This part straddles a rover's electronics and carries its camera mast, under a rainproof shell. Datum: tray top, on the midline; x forward, z up, mm. 150 a year.

- Tray: M6 threads at x −285, −98, 98, 240, y ±118. Glands begin at y ±132.
- Mast: seat at z 117, M6 screws at x −32 and 76, y ±27, into a separate plate below. Posts pass at x −40 and 62, y ±82. Cable grommet, 20 mm, at x −18. Moment 81 N m.
- M5 threads at z 117: x 136 and 240, y ±69; x −281, y ±36. A 22 mm button body passes between the last two.
- Lifted out upward: computer 150 × 130 at x −162; board 140 × 110 at x 195.
- On both flanks, z 60: driver at x 0 (M4, 136 × 56); unit at x −165 (M4, 70 apart). Left, a 60 mm fan at x 195 (M4, 50 × 50), with an air inlet opposite. Cables cross near x ±100.

Everything hangs on one top face and two flanks, so a single folded sheet does it: top, two legs and two outward feet. 5052 in 3 mm folds well at a 4 mm inside radius, and laser cutting makes all the openings without tooling.

The legs' outer faces stand 200 mm apart. The feet reach y ±128, which takes the tray screws and stays 4 mm short of the glands.

The computer gets an opening of 170 × 144 mm. The one for the board is 116 mm wide and runs out through the front edge, which leaves two tongues for the front M5 threads.

Sheet of 3 mm is thin for threads, so the M4 and M5 points are holes for press-in nuts. Units then screw on from outside, with no spanner behind the leg. The mast and post screws only pass through, into the plate below. Two ports of 26 × 56 mm in each leg let the cables cross.

The model, in CadQuery:

```python
"""Bridge. Here z = 0 is the underside of its top sheet, 114 above the tray top; TRAY_Z, LEG_Z and BRIDGE_TOP count from the ground."""

import cadquery as cq

SIDES = (1, -1)  # left, right
CLEAR = {3: 3.4, 4: 4.5, 5: 5.5, 6: 6.6, 8: 8.4}  # clearance holes
CLINCH = {4: (5.4, 7.9, 2), 5: (6.4, 8.7, 2), 6: (8.7, 11, 4)}  # self-clinching nuts: shank, body, height


def grid_of(across, along, x=0, y=0):
    return [(x + i * across / 2, y + j * along / 2) for i in SIDES for j in SIDES]


SHEET, BEND_R = 3, 4
TRAY_Z = 342
TRAY_TOP = TRAY_Z + SHEET
BRIDGE_X, BRIDGE_Y, BRIDGE_TOP, BRIDGE_FOOT = (-305, 260), 100, 462, 28
BRIDGE_BOLTS = [(x, s * (BRIDGE_Y + 18)) for x in (-285, -98, 98, 240) for s in SIDES]
LEG_Z = 405
LEG_PORT = (26, 56)
AIR_WINDOW = (80, 72)  # faces the fan
DRIVER_BOLTS = grid_of(136, 56)
RADIO_X = -165
RADIO_BOLTS = [(-35, 0), (35, 0)]
FAN_BORE = 57
FAN_X = 195
FAN_BOLTS = grid_of(50, 50)
COMPUTER_X = -162
COMPUTER_OPENING = (170, 144)
STOP_X = -281
STOP_HOLE = 22.3
SADDLE_POSTS, STOP_POSTS = [(x, s * 82) for x in (-40, 62) for s in SIDES], [(STOP_X, s * 36) for s in SIDES]
SHELF_BOLTS = grid_of(104, 138, 188)
POWER_OPENING = (160, 116)
LID_X = (COMPUTER_X, 200)
MAST_BOLTS, MAST_LEAD, MAST_GROMMET = grid_of(108, 54, 22), (-18, 0), (20, 15, 25)

BRIDGE_L, BRIDGE_Z = BRIDGE_X[1] - BRIDGE_X[0], BRIDGE_TOP - SHEET
UNIT_BOLTS = DRIVER_BOLTS + [(RADIO_X + x, y) for x, y in RADIO_BOLTS]  # safety relay left, radio right
THROUGH = BRIDGE_Y + SHEET  # from the middle out through a leg


def rounded(size):
    return cq.Sketch().rect(*size).vertices().fillet(8)


def leg_plane(x=0):
    """Upright plane along the middle of the bridge, at the height of the leg units; its normal points right."""
    return cq.Workplane("XZ", origin=(x, 0, LEG_Z - BRIDGE_Z))


# Bent sheet: half of the section, then its mirror image
outer, inner = BRIDGE_Y, BRIDGE_Y - SHEET
foot = TRAY_TOP - BRIDGE_Z
top_bend, foot_bend = inner - BEND_R, outer + BEND_R  # y of the bend centres
foot_bend_z = foot + SHEET + BEND_R
bridge = (
    cq.Workplane("YZ", origin=(BRIDGE_X[0], 0, 0))
    .moveTo(0, 0)
    .lineTo(top_bend, 0)
    .tangentArcPoint((inner, -BEND_R), relative=False)
    .lineTo(inner, foot_bend_z)
    .tangentArcPoint((foot_bend, foot), relative=False)
    .lineTo(BRIDGE_Y + BRIDGE_FOOT, foot)
    .lineTo(BRIDGE_Y + BRIDGE_FOOT, foot + SHEET)
    .lineTo(foot_bend, foot + SHEET)
    .tangentArcPoint((outer, foot_bend_z), relative=False)
    .lineTo(outer, -BEND_R)
    .tangentArcPoint((top_bend, SHEET), relative=False)
    .lineTo(0, SHEET)
    .close()
    .extrude(BRIDGE_L)
    .mirror("XZ", union=True)
)

# Top sheet
for points, d in ((MAST_BOLTS, CLEAR[6]), (SADDLE_POSTS, CLEAR[5]), (STOP_POSTS + SHELF_BOLTS, CLINCH[5][0]), ([MAST_LEAD], MAST_GROMMET[0]), ([(STOP_X, 0)], STOP_HOLE + 6)):
    bridge = bridge.cut(cq.Workplane("XY").pushPoints(points).circle(d / 2).extrude(SHEET))
for x, size in zip(LID_X, (COMPUTER_OPENING, POWER_OPENING)):
    bridge = bridge.cut(cq.Workplane("XY", origin=(x, 0, 0)).placeSketch(rounded(size)).extrude(SHEET))  # the unit below lifts out

# Both legs
bridge = bridge.cut(leg_plane().pushPoints(UNIT_BOLTS).circle(CLINCH[4][0] / 2).extrude(THROUGH, both=True))
for x in (-98, 102):
    for s in SIDES:
        bridge = bridge.cut(leg_plane(x).placeSketch(rounded(LEG_PORT)).extrude(s * THROUGH))

# Fan on the left leg, its air window in the right leg
bridge = bridge.cut(leg_plane(FAN_X).pushPoints(FAN_BOLTS).circle(CLINCH[4][0] / 2).extrude(-THROUGH))
bridge = bridge.cut(leg_plane(FAN_X).circle(FAN_BORE / 2).extrude(-THROUGH))
bridge = bridge.cut(leg_plane(FAN_X).placeSketch(rounded(AIR_WINDOW)).extrude(THROUGH))

# Feet
bridge = bridge.cut(cq.Workplane("XY", origin=(0, 0, foot)).pushPoints(BRIDGE_BOLTS).circle(CLEAR[6] / 2).extrude(SHEET))

result = bridge
```
